- Holds the two tapered bearings that locate a worm shaft in the end wall of a gearbox. It is built up with the shaft on the bench, and the whole set then slides in from outside.
- Datum: the wall's outer face. The wall is 38 mm thick, with a 100 mm bore and six M10 threads on a 124 mm circle.
- Bearing cups: 90 mm outside. The inner cup's back is 61.5 mm inside the datum, the outer one's 11 mm inside. A 16.5 mm gap separates them.
- A retainer, 152 mm across, closes the outside over a shim. Its spigot enters the cups' bore as far as the outer cup, and has a 6 mm oil hole in its underside, 6 mm inside the datum. The same six screws hold everything.
- Thrust reaches 7.2 kN either way. Outward thrust goes to the retainer.
- Sump oil stands about 25 mm above the bottom of the wall's bore and must reach the outer bearing and the shaft seal.
- A wheel turns nearby: reach no more than 85 mm inside the datum.
- Yearly need: 25.

The cartridge turns a 100 mm wall bore into a 90 mm seat for both cups, and lets the bearings go in with the shaft. It is turned from S235 tube, which saves boring out the middle. Sleeve and cup seat are ground in one holding, so they run true to each other.

The sleeve is 99.98 mm outside, 0.02 mm under the bore, so it slides in without rocking. Its wall is 5 mm. A 6 mm lip at the inner end stops the cup; inward thrust shears it at only 7,200 / (π × 90 × 6) = 4 MPa. 

A 10 mm flange is clamped between wall and retainer by the shared screws.

Oil could otherwise reach the outer bearing only through the inner one. A groove along the sleeve's underside, 8 mm wide and 2.5 mm deep, leads oil to two 6 mm holes: one between the cups, one outside the outer cup. The outer one lines up with the hole in the retainer's spigot, which must therefore be fitted with its hole underneath too.

The part in FreeCAD (millimetres):

```python
"""Cartridge. Carries the 31308 pair. The groove, fitted underneath, leads sump oil to the outer bearing and the seal."""

import math

import FreeCAD as App
import Part
from FreeCAD import Vector

END_Y = 325
WORM_BEARING = (40, 90, 25.25, 23, 17)
WORM_END_PLAY = 0.05
WORM_BORE = 100
CARTRIDGE_T, CARTRIDGE_PLAY, CARTRIDGE_LIP, ABUTMENT_D = 10, 0.02, 6, 78
OIL_GROOVE_W, OIL_GROOVE_DEPTH, OIL_HOLE_D = 8, 2.5, 6
SHIM_T = 1
SCREWS = 6
SCREW_CLEAR = 11
WORM_RETAINER_D = 152
WORM_CIRCLE = 124
INPUT_SPIGOT = 22
PAIR_Y = END_Y + CARTRIDGE_T + SHIM_T - INPUT_SPIGOT - WORM_BEARING[2] - WORM_END_PLAY / 2  # where the two cones meet
OIL_HOLES_Y = (PAIR_Y, PAIR_Y + WORM_BEARING[2] + 5)  # between the cups, and outside the outer one
CHAMFER = 1


def screw_circle(d):
    angles = [math.radians(90 + i * 360 / SCREWS) for i in range(SCREWS)]
    return [Vector(d / 2 * math.cos(a), d / 2 * math.sin(a), 0) for a in angles]


def keyseat(floor, width, depth, z0, z1):
    """A groove in the -Y side, open at z0 and round at z1."""
    r = width / 2
    a, b = Vector(-r, -floor, z0), Vector(-r, -floor, z1 - r)
    c, d = Vector(r, -floor, z1 - r), Vector(r, -floor, z0)
    outline = Part.Wire([
        Part.LineSegment(a, b).toShape(),
        Part.Arc(b, Vector(0, -floor, z1), c).toShape(),
        Part.LineSegment(c, d).toShape(),
        Part.LineSegment(d, a).toShape(),
    ])
    return Part.Face(outline).extrude(Vector(0, -depth, 0))


def oil_hole(z):
    return Part.makeCylinder(OIL_HOLE_D / 2, WORM_BORE / 2, Vector(0, 0, z), Vector(0, -1, 0))


sleeve_d, floor = WORM_BORE - CARTRIDGE_PLAY, PAIR_Y - WORM_BEARING[2] - WORM_END_PLAY / 2 - END_Y
nose, groove_end = floor - CARTRIDGE_LIP, OIL_HOLES_Y[1] - END_Y + OIL_GROOVE_W / 2
groove = keyseat(WORM_BORE / 2 - OIL_GROOVE_DEPTH, OIL_GROOVE_W, OIL_GROOVE_DEPTH, nose, groove_end)

sleeve_r, seat_r = sleeve_d / 2, WORM_BEARING[1] / 2
profile = [
    (ABUTMENT_D / 2, nose),
    (sleeve_r - CHAMFER, nose),
    (sleeve_r, nose + CHAMFER),
    (sleeve_r, 0),
    (WORM_RETAINER_D / 2, 0),
    (WORM_RETAINER_D / 2, CARTRIDGE_T),
    (seat_r + CHAMFER, CARTRIDGE_T),
    (seat_r, CARTRIDGE_T - CHAMFER),  # H7 seat of both cups
    (seat_r, floor),
    (ABUTMENT_D / 2, floor),
]
points = [Vector(r, 0, z) for r, z in profile]
section = Part.Face(Part.makePolygon(points + points[:1]))
cartridge = section.revolve(Vector(0, 0, 0), Vector(0, 0, 1), 360)

cartridge = cartridge.cut(groove)
for y in OIL_HOLES_Y:
    cartridge = cartridge.cut(oil_hole(y - END_Y))
for p in screw_circle(WORM_CIRCLE):
    cartridge = cartridge.cut(Part.makeCylinder(SCREW_CLEAR / 2, CARTRIDGE_T + 2, p - Vector(0, 0, 1)))

result = cartridge
Part.show(result)
```
